Each slot of a motor's stator holds the sides of two coils of different phases. Once they are wound, something must close the slot's mouth and keep the phases apart. Radii are from the motor's axis.

- Stack 160 mm long; the insulating liner stands out 3 mm at each end.
- Mouth 4 mm wide, at 39.5 mm radius. Behind it the undersides of the tooth tips run 3.3 mm to either side, covered by 0.25 mm of liner that starts 0.3 mm from the mouth.
- The nearest wire lies 1.3 mm from those undersides.
- A lane 4.1 mm wide stays open between the coils, down to the liner at 59.8 mm.
- In three slots a thermistor bead, 3 mm thick, is then pushed 10 mm into the lane from one end. It lies against one coil and reaches to within 1.06 mm of the slot's middle.
- What closes the slot goes in from the end of the stack and is varnished with the winding.
- 565 V between phases; 130 °C in use, 145 °C at the trip.
- 60,000 a year.

The section is the same from end to end, so I extrude a tee and saw it to 166 mm, flush with the liner at both ends. PPSU keeps its stiffness well above the 145 °C trip and insulates.

The tee's head bridges the mouth and laps each lip of the liner by 2.55 mm, so no straight path leads from a wire to the iron. It follows the slope of the tooth tips. At 0.8 mm thick, on top of the liner, it takes just under 1.1 mm of the 1.3 mm that the nearest wire leaves.

The web stands in the open lane as the barrier between phases. It is 1 mm thick, with about 1.5 mm free on either side, so it slides in without scraping enamel. Where a thermistor follows, 0.56 mm is left between bead and web. It ends at 59.5 mm radius, 0.3 mm short of the liner on the slot's floor at its middle, but only 0.15 mm at its corners, as the floor slopes by 15° to either side.

CAD program (CadQuery, mm):

```python
"""Slot wedge."""

import math
import cadquery as cq

SLOTS = 12
STACK_L = 160
TOOTH_W, TOOTH_TIP = 11, 40.5
SLOT_MOUTH, SLOT_LIP = 4, 39.5                  # passes a winding needle of 3.2
LINER_T = 0.25
LINER_PROUD = 3
LINER_SHORT = 0.3
WEDGE_T, WEDGE_LAP, WEDGE_WEB, WEDGE_TIP = 0.8, 2.55, 1, 59.5
VARNISH = 0.05


def polar(r, angle):
    return r * math.cos(math.radians(angle)), r * math.sin(math.radians(angle))


def turned(point, angle):
    """A corner (x, y) turned about the origin."""
    c, s = polar(1, angle)
    return point[0] * c - point[1] * s, point[0] * s + point[1] * c


HALF_SLOT = 180 / SLOTS
LINER_L = STACK_L + 2 * LINER_PROUD


def under_tip(along, off):
    """A point in the slot: along the underside of a tooth's tip from the mouth, and off it."""
    mouth = cq.Vector(SLOT_LIP, -SLOT_MOUTH / 2)
    root = cq.Vector(*turned((TOOTH_TIP, TOOTH_W / 2), -HALF_SLOT))
    way = (root - mouth).normalized()
    point = mouth + way * along + cq.Vector(0, 0, 1).cross(way) * off
    return point.x, point.y


def wedge_section():
    """A tee: its head laps both lips of the liner, and its web stands in the needle's lane between two phases."""
    front, tip = LINER_T + VARNISH / 2, LINER_SHORT + WEDGE_LAP
    back = under_tip(0, front + WEDGE_T)
    side = [under_tip(0, front), under_tip(tip, front), under_tip(tip, front + WEDGE_T), back, (back[0], -WEDGE_WEB / 2), (WEDGE_TIP, -WEDGE_WEB / 2)]
    return side + [(x, -y) for x, y in reversed(side)]


result = cq.Workplane("XY").polyline(wedge_section()).close().extrude(LINER_L)
```
